A sprung finger holds the specimen slide in the corner of a microscope's slide holder. Please design the finger.

Origin: the pivot's axis, at the holder's top face. The pivot post is 5.8 mm across. Under the arm the holder ends at x -16, and the stage lies 1.1 mm below the origin plane. The slide is 1 mm thick, with its top 0.1 mm below the origin plane. Its free corner lies at x -59, y -36, with its edges along x and y; push it at about 45 degrees with roughly 1 N. A coil spring above the finger hooks in with a 0.9 mm wire at x -4.7, y 1.1. A cap of 9 mm radius covers the spring from 1.1 mm up.

The finger opens 20 degrees clockwise, seen from above. A fixed 2 mm pin at x 6.5, y 0 must stop it both ways. A fingertip opens it with up to 3 N, about 28 mm from the pivot. Objectives sweep 0.3 mm above the slide, so beyond 30 mm from the pivot stay below that. Wiped with ethanol; 2,000 a year.

The finger is laser-cut from 1 mm stainless spring steel, which stands up to ethanol, and bent on the brake.

It pivots on top of the holder, but must press on the edge of a slide that lies lower. So the arm is joggled down 1 mm between 17 and 25 mm from the pivot. From there it runs level with the slide and stands only 0.1 mm above its top, under the objectives. That leaves 0.2 mm below them, while a brake holds a bend to about half a degree, which is 0.5 mm at the arm's tip. So each arm must be set after bending and gauged with the hub held flat: beyond the joggle, its top must lie within 0.1 mm of the plane of the hub's underside. The arm curves round, so that its inner edge meets the corner at about 45 degrees.

A slit separates a 4 mm wide lever from the arm. It bends up 20 degrees from 12 mm out, just clear of the cap, and its tip rises about 6 mm to give a fingertip hold.

The pivot hole is 6.1 mm and the spring's hole 1.1 mm. A notch at the rim runs past the fixed pin, and its two ends set the 20 degree swing.

The part in FreeCAD (millimetres):

```python
"""Finger."""

import FreeCAD as App
import Part
from FreeCAD import Vector
from math import cos, radians, sin, tan

FINGER_SWING = 20


def polar(r, angle):
    return (r * cos(radians(angle)), r * sin(radians(angle)))


def path(points):
    """Edges of a straight-sided path through corners (u, v) or (u, v, radius)."""
    edges = []
    last = Vector(*points[0][:2])
    for before, p, after in zip(points, points[1:], points[2:]):
        corner = Vector(*p[:2])
        if len(p) == 2:
            edges.append(Part.LineSegment(last, corner).toShape())
            last = corner
            continue
        r = p[2]
        back = (Vector(*before[:2]) - corner).normalize()
        on = (Vector(*after[:2]) - corner).normalize()
        half = back.getAngle(on) / 2
        start = corner + back * (r / tan(half))
        middle = corner + (back + on).normalize() * (r / sin(half) - r)
        end = corner + on * (r / tan(half))
        edges.append(Part.LineSegment(last, start).toShape())
        edges.append(Part.Arc(start, middle, end).toShape())
        last = end
    edges.append(Part.LineSegment(last, Vector(*points[-1][:2])).toShape())
    return edges


def round_tip(curve, near, far, corner, inward, r):
    """Arc between a spline and the straight tip; near is the spline's parameter at the corner.

    Returns the spline's new end parameter, the arc's end on the tip and the arc.
    """
    for _ in range(60):
        t = (near + far) / 2
        point, tangent = curve.getD1(t)
        side = Vector(0, 0, 1).cross(tangent).normalize()
        centre = point + side * r
        if (centre - corner).dot(inward) < r:
            near = t
        else:
            far = t
    foot = centre - inward * r
    middle = centre - (side + inward).normalize() * r
    return t, foot, Part.Arc(point, middle, foot).toShape()


def side_slab(points, y0, y1):
    """A side profile (x, z), extruded from y0 to y1."""
    face = Part.Face(Part.Wire(path(points + points[:1])))
    face.rotate(Vector(0, 0, 0), Vector(1, 0, 0), 90)
    face.translate(Vector(0, y0, 0))
    return face.extrude(Vector(0, y1 - y0, 0))


HOLDER_T = 1
FINGER_T = 1
FINGER_SLIT = 3.2
COIL_R = 4.7
WIRE_BEND = 1.1
TIP_R = 1.5
OUTER_CURVE = [(-8, 2.5), (-22, -2.5), (-40, -12.5), (-58, -27), (-72, -44), (-79, -59)]
INNER_CURVE = [(-74, -63), (-67.5, -51.5), (-57, -38.5), (-43, -25.5), (-26.5, -14), (-9, -7.5)]
HUB_AND_LEVER = [(-9, -7.5), (2, -9, 5), (8, -4, 2),
                 (8, -1), (5.2, -1), polar(5.4, 10), polar(5.3, FINGER_SWING + 10.9), polar(8.5, FINGER_SWING + 6.8), (4, 8, 3),
                 (-29, 8, 1.5), (-29, 4, 1.5), (-8, 4), (-8, 2.5)]
JOGGLE, LEVER_BEND, BEND_R = (-17, -25, HOLDER_T), (-12, 20), 4  # the joggle's two ends and drop; where the lever turns up, and its angle

(x0, x1, drop), (x2, angle) = JOGGLE, LEVER_BEND
lag, lead, rise = FINGER_T * drop / (x0 - x1) / 2, FINGER_T * tan(radians(angle / 2)), 30 * tan(radians(angle))

# bent sheet: the joggled finger and the turned-up lever
finger = side_slab([(10, 0), (x0, 0, BEND_R), (x1, -drop, BEND_R + FINGER_T), (-85, -drop), (-85, FINGER_T - drop), (x1 - lag, FINGER_T - drop, BEND_R),
                    (x0 - lag, FINGER_T, BEND_R + FINGER_T), (10, FINGER_T)], FINGER_SLIT, -70)
lever = side_slab([(10, 0), (x2, 0, BEND_R + FINGER_T), (x2 - 30, rise), (x2 - 30 + lead, rise + FINGER_T), (x2 + lead, FINGER_T, BEND_R), (10, FINGER_T)],
                  FINGER_SLIT, 10)

# plan outline, with the tip's corners rounded into the splines
outer = Part.BSplineCurve()
outer.interpolate([Vector(*p) for p in OUTER_CURVE])
inner = Part.BSplineCurve()
inner.interpolate([Vector(*p) for p in INNER_CURVE])
tip = Vector(*OUTER_CURVE[-1])
inward = Vector(0, 0, 1).cross(Vector(*INNER_CURVE[0]) - tip).normalize()
outer_end, tip_start, outer_arc = round_tip(outer, outer.LastParameter, outer.FirstParameter, tip, inward, TIP_R)
inner_start, tip_end, inner_arc = round_tip(inner, inner.FirstParameter, inner.LastParameter, tip, inward, TIP_R)
outline = Part.Wire(path(HUB_AND_LEVER) + [
    outer.toShape(outer.FirstParameter, outer_end),
    outer_arc,
    Part.LineSegment(tip_start, tip_end).toShape(),
    inner_arc,
    inner.toShape(inner_start, inner.LastParameter),
])
plan = Part.Face(outline)
plan.translate(Vector(0, 0, -5))

finger = finger.fuse(lever).removeSplitter()
finger = finger.common(plan.extrude(Vector(0, 0, 20)))

# pivot and spring wire holes
finger = finger.cut(Part.makeCylinder(6.1 / 2, FINGER_T))
finger = finger.cut(Part.makeCylinder(1.1 / 2, FINGER_T, Vector(-COIL_R, WIRE_BEND, 0)))

result = finger.removeSplitter()
Part.show(result)
```
